- Two of these, stacked, close a gas valve to the air and shut its seat: 12,000 a year for 6,000 valves.
- Datum: the plane of the clamped rim, on the axis.
- The rim lies in a 21 mm bore, on a ledge that starts at 19 mm across. A land from 19.4 to 20.3 mm clamps it with 8 kN.
- A button, 12.75 mm across with a convex face of 50 mm radius, presses the centre down to the rim plane with 420 N.
- When released, the button must rise 0.55 mm, and only the diaphragms can lift it.
- Below is a plastic seat, 5.6 to 7.8 mm across.
- Dry chlorine and hydrogen bromide, vacuum to 10 bar, -10 to 80 °C, 5,000 cycles.

The piece has to be a gas barrier and a return spring at once. It is blanked from hard-rolled C-22 strip, which resists the halogens, then domed, heat-set and electropolished.

- **Thickness:** 0.1 mm. Its dome has a radius of about 70 mm and is bent the other way, over the button's 50 mm, in both directions at once, so its surface sees about 206,000 x 0.05 x (1/50 + 1/70) / (1 - 0.3) = 500 MPa, with 0.3 for Poisson's ratio. A single 0.2 mm foil would see twice that.
- **Crown:** 0.65 mm over the free 19 mm. That is 0.1 mm more than the button's lift, so the foil still presses on the button at the top.
- **Rim:** flat from 19 mm out to 20.7, which covers the whole clamping land and drops into the 21 mm bore with room to spare.

The total stress, with the dome pushed flat, is estimated at about 750 MPa. Heat-setting must therefore not soften the strip, and the 5,000 cycles have to be tested.

The part in CadQuery (millimetres):

```python
"""Diaphragm. The free dome, as heat-set; in the shut valve the button holds its crown down on the seat."""

import math

import cadquery as cq

TURN = 90
CHAMBER_D = 19
FOIL = 0.1
FOIL_D = 20.7
DISC_SPRINGS = 3
DISC_SPRING_SQUEEZE = 0.15
STEM_PITCH = 4
STROKE = STEM_PITCH * TURN / 360
LIFT = STROKE - DISC_SPRINGS * DISC_SPRING_SQUEEZE
FREE_CROWN = LIFT + 0.1  # the open diaphragms still press on the button

rim = CHAMBER_D / 2
dome_r = (rim**2 + FREE_CROWN**2) / (2 * FREE_CROWN)
mid_x = rim / 2
mid_z = FREE_CROWN - dome_r + math.sqrt(dome_r**2 - mid_x**2)

result = (
    cq.Workplane("XZ")
    .moveTo(0, FREE_CROWN)
    .threePointArc((mid_x, mid_z), (rim, 0))
    .lineTo(FOIL_D / 2, 0)
    .lineTo(FOIL_D / 2, FOIL)
    .lineTo(rim, FOIL)
    .threePointArc((mid_x, mid_z + FOIL), (0, FREE_CROWN + FOIL))
    .close()
    .revolve(360, (0, 0, 0), (0, 1, 0))
)
```
